On top of each propeller of a toy quadcopter, a bright cap hides the fixing screw, and the owner must be able to lift it with a fingernail to change the propeller. The hub is 7.45 mm across at its top, with a 5.4 ±0.04 mm bore 3.9 mm deep; on the bore's floor lies a screw head 3.2 mm across and 1.3 mm high, and two notches 2.6 mm wide and 0.7 mm deep cross the hub's rim. It spins at up to 7,100 rpm, and 400,000 caps are needed a year.

The cap has to hold at 7,100 rpm yet come off by nail, so it is fully round, for balance, and held only by a press fit. A 5.49 ±0.04 mm skirt goes into the 5.4 ±0.04 mm bore, which leaves between 0.01 and 0.17 mm of squeeze. Both ends of that band need a test: the loose one for its hold, the tight one for lifting by nail.

The skirt is 2.4 mm long and ends 0.2 mm above the screw's head. A bevel of 0.4 mm at its tip starts it in the bore. The cap's 8.4 mm rim overhangs the hub by nearly 0.5 mm, so a nail in a notch finds an edge to lift.

It is moulded in plating-grade ABS, because that takes chrome well, and cored out from below. The skirt is masked in the bath, since a layer of metal would change the fit.

The part in CadQuery (millimetres):

```python
"""Hub cap."""

import math

import cadquery as cq

LEAD_IN = 0.4  # height of the bevel at the skirt's tip
CAP_SEAT = 5.4
HUB_CAP_D, HUB_CAP_HEIGHT = 8.4, 3.6
CAP_SKIRT = 2.4
CAP_SKIRT_D = CAP_SEAT + 0.09

radius, skirt = HUB_CAP_D / 2, CAP_SKIRT_D / 2

# the dome is level at its top, so its centre lies on the axis
dome_r, dome_rise = radius - 0.7, HUB_CAP_HEIGHT - 1.2
sphere_r = (dome_r**2 + dome_rise**2) / (2 * dome_rise)
half_angle = math.atan2(dome_rise, dome_r)
dome_mid = (
    sphere_r * math.sin(half_angle),
    HUB_CAP_HEIGHT - sphere_r * (1 - math.cos(half_angle)),
)

hub_cap = (
    cq.Workplane("XZ")
    .polyline(
        [
            (0, HUB_CAP_HEIGHT),
            (0, HUB_CAP_HEIGHT - 1.2),
            (1.2, HUB_CAP_HEIGHT - 1.4),
            (1.75, 1.2),
            (1.8, -CAP_SKIRT),
            (skirt - 0.3, -CAP_SKIRT),
            (skirt, LEAD_IN - CAP_SKIRT),
            (skirt, 0),
            (radius, 0),
            (radius - 0.1, 0.9),
            (dome_r, 1.2),
        ]
    )
    .threePointArc(dome_mid, (0, HUB_CAP_HEIGHT))
    .close()
    .revolve(360, (0, 0), (0, 1))
)

result = hub_cap
```
